- Joins the handlebar of a walk-along robot to the folding pivot at its front.
- Datum: the pivot's axis with the tiller upright, x rearward, z up.
- Pivot: a steel bush, 16 across, between thrust faces 50.5 apart.
- Stop: a flat plate with its face at x = 15, from z = 45 to 85.
- Handlebar: a 28 mm tube, its axis at x = 345, z = 671. The post meets it at 55 degrees from upright.
- A switch housing is held by an M4 blind rivet nut in front and one behind, 36 mm from the bar's axis.
- A 3 mm cable runs from bar to pivot, protected.
- A 10 mm heel plate is fixed in the foot.
- A rounded cover stands behind: up to z = 200 its face is at x = 25, then it slopes back.
- Load: 300 N at the bar, square to the post there, rearward and down.
- 300 a year.

A straight post would be 103 mm behind the pivot at z = 200, deep inside the cover. So it rises straight past the stop, then bows back through 55 degrees to the bar.

I use S235 box tube, 50 x 30 x 2.5. Its flat sides suit the thrust faces and the stop, and the cable runs inside. Fifty wide leaves 0.5 mm of play at the pivot.

The bow is rolled to 580 mm radius, 19 times the tube's depth, which keeps the thin walls from buckling. A straight 105 mm follows for the housing and the bar's joint.

The worst section is just above the stop. There 300 N makes 186 N m, and with a modulus of about 3,370 mm³ the stress is 55 MPa.

After rolling, the 16 mm bush hole and two 6 mm rivet-nut holes are drilled in a jig, because the bend would shift them.

The part in FreeCAD (millimetres):

```python
"""Tiller post."""

import FreeCAD as App
import Part
from FreeCAD import Vector

UP = Vector(0, 0, 1)
RIGHT = Vector(0, 1, 0)
SIDES = (-1, 1)
POST_DEEP, POST_WIDE, POST_WALL = 30, 50, 2.5
POST_TAIL = 14
POST_RISE = 128
POST_R, POST_LEAN, POST_END = 580, 55, 105
TILLER_BUSH_D = 16
BAR_D = 28
POD_SCREW_Z = -36

LEAN = App.Rotation(RIGHT, POST_LEAN)
POST_TIP = App.Placement(Vector(POST_R, 0, POST_RISE), LEAN) * App.Placement(
    Vector(-POST_R, 0, POST_END), App.Rotation()
)


def rounded_rectangle(deep, wide, r):
    """A face in the XY plane, centred on the origin."""
    x, y = deep / 2 - r, wide / 2 - r
    corners = [(x, y, 0), (-x, y, 90), (-x, -y, 180), (x, -y, 270)]
    arcs = [Part.makeCircle(r, Vector(cx, cy, 0), UP, a, a + 90) for cx, cy, a in corners]
    edges = []
    for i, arc in enumerate(arcs):
        start = arcs[i - 1].Vertexes[-1].Point
        edges += [Part.makeLine(start, arc.Vertexes[0].Point), arc]
    return Part.Face(Part.Wire(edges))


def bent_bar(section):
    """The section taken up the foot, round the bow and on to the tip."""
    centre = Vector(POST_R, 0, POST_RISE)
    foot = section.translated(Vector(0, 0, -POST_TAIL)).extrude(UP * (POST_TAIL + POST_RISE))
    knee = section.translated(Vector(0, 0, POST_RISE))
    bow = knee.revolve(centre, RIGHT, POST_LEAN)
    end = knee.rotated(centre, RIGHT, POST_LEAN).extrude(LEAN.multVec(UP * POST_END))
    return foot.multiFuse([bow, end]).removeSplitter()


outer = rounded_rectangle(POST_DEEP, POST_WIDE, 5)
inner = rounded_rectangle(POST_DEEP - 2 * POST_WALL, POST_WIDE - 2 * POST_WALL, 5 - POST_WALL)
post = bent_bar(outer).cut(bent_bar(inner))

post = post.cut(Part.makeCylinder(TILLER_BUSH_D / 2, POST_WIDE, Vector(0, -POST_WIDE / 2, 0), RIGHT))
for s in SIDES:
    point = POST_TIP.multVec(Vector(s * (POST_DEEP / 2 + 1), 0, BAR_D / 2 + POD_SCREW_Z))
    way = LEAN.multVec(Vector(-s, 0, 0))
    post = post.cut(Part.makeCylinder(6 / 2, POST_WALL + 2, point, way))

result = post
Part.show(result)
```
